A desk lamp's cone shade hangs at the end of a 258 mm arm that a counterweight and friction hold up, so each 0.1 kg here costs 0.25 N·m at the pivot; aim for less than 0.2 kg. Measured from the cone's theoretical point, a solid tip ends at 15 mm with a flat face 16.4 mm across, whose sloping side the shade must continue, and a 10 mm threaded stud through which it is clamped. The bulb's globe, 45 mm in diameter, is centred at 110 mm and ends at 132 mm; it must stay inside with 20 mm of air round it, the inside should reflect a 4 W lamp's light, and hands take hold of the mouth to aim it. Yearly need: 3,000, with little money for tooling.

The tip's flank fixes the cone at 28.7° to the axis. Running it to 163 mm covers the bulb by 31 mm, leaves about 30 mm of air round the globe and gives a mouth of Ø176.

Weight sets the wall. In 0.4 mm steel the shade weighs about 0.17 kg; 0.8 mm would double that, well past the 0.2 kg aim. The mouth is rolled to a 2 mm radius and ends in a 4 mm lip that leans 15° inward, so a hand from outside meets the round rim first. Fingers that reach into the mouth do press on the cut edge, which is its narrowest place at Ø163. Left square, it would meet them with two sharp corners 0.4 mm apart, so it is rounded over its whole thickness, to a radius of 0.2 mm, and freed of burr before the shade is painted.

Spinning needs only a mandrel, where deep drawing would need a set of press tools. DC01 is soft enough for it, and the lip stays open so that a split mandrel comes out. The small end is a flat with a 10.2 mm hole for the stud. The shade is painted black outside and white inside.

The model, in FreeCAD:

```python
"""Shade."""

import math
import FreeCAD as App
import Part
from FreeCAD import Vector

CONE_HALF, SHADE_H, RIM_R, LIP_W = 28.7, 163, 2, 4
LIP_LEAN = 15  # into the shade, so that a hand from outside meets the rounded rim first
SHADE_T, SHADE_BEND, SHADE_HOLE = 0.4, 1.2, 10.2  # a light wall, for the arm's balance
TIP_H = 15
SLOPE = math.tan(math.radians(CONE_HALF))


def cone_r(z, inset=0):
    """Radius of the shade's cone, or of one that lies by inset within it."""
    return z * SLOPE - inset / math.cos(math.radians(CONE_HALF))


def polar(start, length, angle):
    """The point at a length and an angle from start."""
    a = math.radians(angle)
    return start[0] + length * math.cos(a), start[1] + length * math.sin(a)


def shade_line(inset):
    """Points of the shade's section from its hole to its turned-in lip, by inset within the outside."""
    bend, outside = TIP_H + SHADE_T + SHADE_BEND, SHADE_T + SHADE_BEND
    corner = (cone_r(bend, outside), bend)
    rim = (cone_r(SHADE_H - RIM_R, RIM_R), SHADE_H - RIM_R)
    corner_pts = [polar(corner, outside - inset, a) for a in (-90, (-90 - CONE_HALF) / 2, -CONE_HALF)]
    rim_end = 90 + LIP_LEAN
    rim_pts = [polar(rim, RIM_R - inset, a) for a in (-CONE_HALF, (rim_end - CONE_HALF) / 2, rim_end)]
    lip = polar(rim_pts[-1], LIP_W - SHADE_T / 2, 180 + LIP_LEAN)  # the rounded edge makes up the rest
    return [(SHADE_HOLE / 2, TIP_H + inset), *corner_pts, *rim_pts, lip]


def line(*points):
    """Straight edge between two points of the section."""
    return Part.LineSegment(*[Vector(x, 0, z) for x, z in points]).toShape()


def arc(*points):
    """Arc through three points of the section."""
    return Part.Arc(*[Vector(x, 0, z) for x, z in points]).toShape()


outside, inside = shade_line(0), shade_line(SHADE_T)
lip_end = polar(shade_line(SHADE_T / 2)[7], SHADE_T / 2, 180 + LIP_LEAN)  # rounded, for fingers inside the mouth
section = Part.Wire([
    line(outside[0], outside[1]),
    arc(outside[1], outside[2], outside[3]),
    line(outside[3], outside[4]),
    arc(outside[4], outside[5], outside[6]),
    line(outside[6], outside[7]),
    arc(outside[7], lip_end, inside[7]),
    line(inside[7], inside[6]),
    arc(inside[6], inside[5], inside[4]),
    line(inside[4], inside[3]),
    arc(inside[3], inside[2], inside[1]),
    line(inside[1], inside[0]),
    line(inside[0], outside[0]),
])
shade = Part.Face(section).revolve(Vector(0, 0, 0), Vector(0, 0, 1), 360)

result = shade
Part.show(result)
```
